A motor's output shaft has to reach the customer free of dents, rust and grit, under a cover that comes off by hand and is thrown away. Measured from the shaft's tip, the shaft is 19 mm in diameter for 32 mm, then steps up to a 24 mm shoulder; a 6 mm wide key lies from 2 to 27 mm and rises to 12 mm from the axis, and the shaft seal's 27 mm opening lies in a face 33 mm from the tip. The cover must stay on through transport without marking the ground surface; 100,000 are needed a year.

A throwaway cover should be one cheap moulding, soft enough not to scratch: LDPE, with a 0.85 mm wall.

A bore that gripped all round would be hard to pull off, and its hold would change with every small error in size. So the bore is 19.1 mm at its closed end and runs clear. Three ribs, each 0.6 mm wide, stand in by 0.2 mm past the shaft's surface, and the thin wall gives way over them. They grip only near the tip and sit away from the key.

A hollow ridge 6.2 mm wide inside covers the key. The cap is 31.8 mm deep, so it bottoms on the tip with 0.2 mm left before the shoulder. Its 35 mm brim reaches 4 mm past the seal's opening all round, and a bead stiffens the edge and gives fingers a hold. Walls lean 0.6 degrees, so the cap leaves its core.

The brim stops 1.2 mm short of the seal's face, so the cap keeps off knocks and coarse grit but not damp or fine grit. It can't keep the shaft from rusting by itself, so shaft and key are wiped with a thin film of rust-preventive oil, from the tip to the seal, before the cap goes on. Fine grit would stick to that film, so the capped motor travels in a closed plastic bag. A clamped hub could slip on the film, so a tag on the cap tells the customer to wipe the shaft clean first. Oil also lets the ribs slip more easily: whether the cap stays on through transport is still to be tried, on an oiled shaft.

The part in FreeCAD (millimetres):

```python
"""Shaft cap. Its brim's back is z = 0; three ribs grip the shaft's tip, and its ridge covers the key. It goes on over a film of rust-preventive oil."""

import math
import FreeCAD as App
import Part
from FreeCAD import Vector

OUTPUT_D = 19
OUTPUT_USABLE = 32
KEY_W = 6
EDGE = 0.5  # lead-in chamfers
CAP_WALL = 0.85
CAP_PLAY, CAP_GRIP, CAP_RIB_W, CAP_RIB_L = 0.1, 0.4, 0.6, 10  # three ribs grip the shaft
CAP_BRIM_D, CAP_BEAD, CAP_RIDGE_Y, CAP_GAP, CAP_DRAFT = 35, 0.5, 15.4, 0.2, 0.6
DIMPLE_D, DIMPLE_DEEP = 1.6, 0.15  # in the cap's tip
ORIGIN, X, Z = Vector(0, 0, 0), Vector(1, 0, 0), Vector(0, 0, 1)


def slope(degrees):
    return math.tan(math.radians(degrees))


def outline(*corners):
    """A closed outline through corners (u, v), or (u, v, radius) where it is rounded."""
    points = [Vector(c[0], c[1], 0) for c in corners]
    bends = []
    for i, corner in enumerate(corners):
        point = points[i]
        if len(corner) == 2:
            bends.append((point,))
            continue
        radius = corner[2]
        back = (points[i - 1] - point).normalize()
        ahead = (points[(i + 1) % len(points)] - point).normalize()
        half = back.getAngle(ahead) / 2
        inward = (back + ahead).normalize()
        reach = radius / math.tan(half)
        middle = point + inward * (radius / math.sin(half) - radius)
        bends.append((point + back * reach, middle, point + ahead * reach))
    edges = []
    for i, bend in enumerate(bends):
        edges.append(Part.LineSegment(bends[i - 1][-1], bend[0]).toShape())
        if len(bend) == 3:
            edges.append(Part.Arc(*bend).toShape())
    return Part.Wire(edges)


def section(*corners):
    """Half a section through the axis, as (radius, z)."""
    return Part.Face(outline(*corners).rotated(ORIGIN, X, 90))


def drafted_block(half_width, length, z, height, radius=0):
    """A block from y = 0 to length that widens upwards by the draft on all sides."""
    wires = []
    for rise in (0, height):
        grow = rise * slope(CAP_DRAFT)
        x, low, high = half_width + grow, -grow, length + grow
        rounding = (radius + grow,) if radius else ()
        wire = outline(*[c + rounding for c in ((-x, low), (x, low), (x, high), (-x, high))])
        wires.append(wire.translated(Vector(0, 0, z + rise)))
    return Part.makeLoft(wires, True, True)


CAP_DEEP = OUTPUT_USABLE - CAP_GAP

bore, grip, end = (OUTPUT_D + CAP_PLAY) / 2, (OUTPUT_D - CAP_GRIP) / 2, -CAP_DEEP - CAP_WALL
flare = CAP_DEEP * slope(CAP_DRAFT)
brim, ridge = CAP_BRIM_D / 2, KEY_W / 2 + 0.1

cap = section(
    (0, 0), (brim, 0), (brim - 0.1, -CAP_WALL - CAP_BEAD, 0.3), (brim - 1, -CAP_WALL - CAP_BEAD, 0.3), (brim - 1.2, -CAP_WALL),
    (bore + CAP_WALL + flare, -CAP_WALL, 0.8), (bore + CAP_WALL, end, 0.5), (0, end)).revolve(ORIGIN, Z, 360)
cap = cap.fuse(drafted_block(ridge + CAP_WALL, CAP_RIDGE_Y, end, CAP_DEEP + CAP_WALL / 2, 0.6)).removeSplitter()
cap = cap.cut(section(
    (0, 0), (bore + flare + EDGE, 0), (bore + flare, -EDGE), (bore, -CAP_DEEP), (0, -CAP_DEEP)).revolve(ORIGIN, Z, 360))

rib = section((grip, -CAP_DEEP), (grip, CAP_RIB_L / 2 - CAP_DEEP), (bore + flare, CAP_RIB_L - CAP_DEEP), (bore + flare, -CAP_DEEP))
rib = rib.translated(Vector(0, -CAP_RIB_W / 2, 0)).extrude(Vector(0, CAP_RIB_W, 0))
cap = cap.multiFuse([rib.rotated(ORIGIN, Z, angle) for angle in (30, 150, 270)]).removeSplitter()

cap = cap.cut(drafted_block(ridge, CAP_RIDGE_Y - CAP_WALL, -CAP_DEEP, CAP_DEEP + 1))
cap = cap.cut(Part.makeCone(DIMPLE_D / 2, DIMPLE_D / 4, DIMPLE_DEEP, Vector(0, 0, end)))

result = cap.removeSplitter()
Part.show(result)
```
